- Two cross beams stand in each vibrating feeder, one at each end; 6,000 a year.
- Job: carry two shaker coils at the right height and tie the side walls together.
- Datum: the middle of the beam's underside, x across the feeder.
- Below: a flat floor plate. M4 screws rise through it at (±58, 17) into the coils.
- Above: the coils, 36 mm wide, on the same centres, with their feet 15 mm above the floor plate.
- Sides: the walls' inner faces at x = ±79. One M4 screw comes through each at y = −25, 10 mm up, and reaches 8 mm in.
- Load: 36 N peak from each coil, up and down, all day.
- Weight low in the feeder is no drawback.

This is a plain bar with four holes, so I look for a stock section. Bright flat bar of 70 by 15 gives the coil height without milling, and its drawn faces are flat enough for the coils. Sawn to 158 mm, its ends set the distance between the walls.

The 70 mm width lets each coil's foot stand fully on the bar: centre at 17 plus radius 18 is 35, just the edge. On the other side the wall screw has 10 mm to the edge.

As weight does no harm, steel beats aluminium on price, and its end threads stand repeated shaking better. Each beam weighs 1.3 kg.

The coil screws only pass through, in 4.5 mm holes, and clamp floor, beam and coil in one stack. The M4 end threads are blind, 10 deep. Zinc plating protects the bar.

CAD program (build123d, mm):

```python
"""Coil beam."""

from dataclasses import dataclass
from build123d import *

PITCH = {2.5: 0.45, 3: 0.5, 4: 0.7, 5: 0.8, 6: 1, 8: 1.25, 32: 1.5}
CLEAR = {3: 3.4, 4: 4.5, 6: 6.6, 8: 9}
UP = (0, 0, 1)
DOWN = (0, 0, -1)
AHEAD = (-1, 0, 0)
BACK = (1, 0, 0)


@dataclass(frozen=True)
class Holes:
    """Like holes that enter at the points `at`. A tapped hole's depth is that of its thread."""
    name: str
    d: float
    at: list
    depth: float
    way: tuple = DOWN
    tapped: bool = False
    blind: bool = False
    reamed: bool = False
    counterbore: tuple = ()
    countersink: float = 0

    @property
    def drill_d(self):
        return round(self.d - PITCH[self.d], 1) if self.tapped else self.d

    @property
    def drill_depth(self):
        return self.depth + (3 * PITCH[self.d] if self.tapped and self.blind else 0)


FEEDER_W = 174
SIDE_T = 8
FLOOR_T = 6
BEAM = (70, 15)
BEAM_Y = 160
SIDE_SCREW_Y = 135
SIDE_SCREW_Z = 16
COIL_X = 58
COIL_Y = 177
INSIDE_W = FEEDER_W - 2 * SIDE_T


def profile(*points):
    """A half section (radius, height), to revolve about z."""
    with BuildSketch(Plane.XZ) as sketch:
        Polygon(*points, align=None)
    return sketch.sketch


def oblong(x, y, r=0, at=(0, 0)):
    with BuildSketch() as sketch:
        with Locations(at):
            RectangleRounded(x, y, r) if r else Rectangle(x, y)
    return sketch.sketch


def pad(sketch, start, end, draft=0, mode=Mode.ADD, on=Plane.XY):
    """Extrudes a sketch from one height to another; with draft it narrows toward the end."""
    solid = extrude(sketch, abs(end - start), dir=UP, taper=draft, mode=Mode.PRIVATE)
    add((solid if end > start else solid.mirror(Plane.XY)).moved(on.location * Pos(0, 0, start)), mode=mode)


def drill(*groups):
    """Cuts holes with their counterbores, countersinks and drill points."""
    for holes in groups:
        r, core, deep = holes.d / 2, holes.drill_d / 2, holes.drill_depth
        mouth, end = [(r, 0)], [(0, holes.depth)]
        if holes.counterbore:
            wide, sunk = holes.counterbore
            mouth = [(wide / 2, 0), (wide / 2, sunk), (r, sunk)]
        if holes.countersink:
            mouth = [(holes.countersink / 2, 0), (r, holes.countersink / 2 - r)]
        if holes.blind:
            end = [(core, holes.depth), (core, deep)] * holes.tapped + [(0, deep + 0.6 * core)]
        cutter = revolve(profile((0, 0), *mouth, (r, holes.depth), *end), mode=Mode.PRIVATE)
        with Locations(*[Plane(p, z_dir=holes.way).location for p in holes.at]):
            add(cutter, mode=Mode.SUBTRACT)


BEAM_HOLES = [Holes("coil screws", CLEAR[4], [(x, COIL_Y - BEAM_Y, BEAM[1]) for x in (COIL_X, -COIL_X)], BEAM[1]),
              *[Holes("wall screw", 4, [(-way[0] * INSIDE_W / 2, SIDE_SCREW_Y - BEAM_Y, SIDE_SCREW_Z - FLOOR_T)], 10, way, tapped=True, blind=True) for way in (AHEAD, BACK)]]


def drilled_plate(blank, thick, *holes):
    with BuildPart() as plate:
        pad(blank, 0, thick)
        drill(*holes)
    return plate.part


result = drilled_plate(oblong(INSIDE_W, BEAM[0]), BEAM[1], *BEAM_HOLES)
```
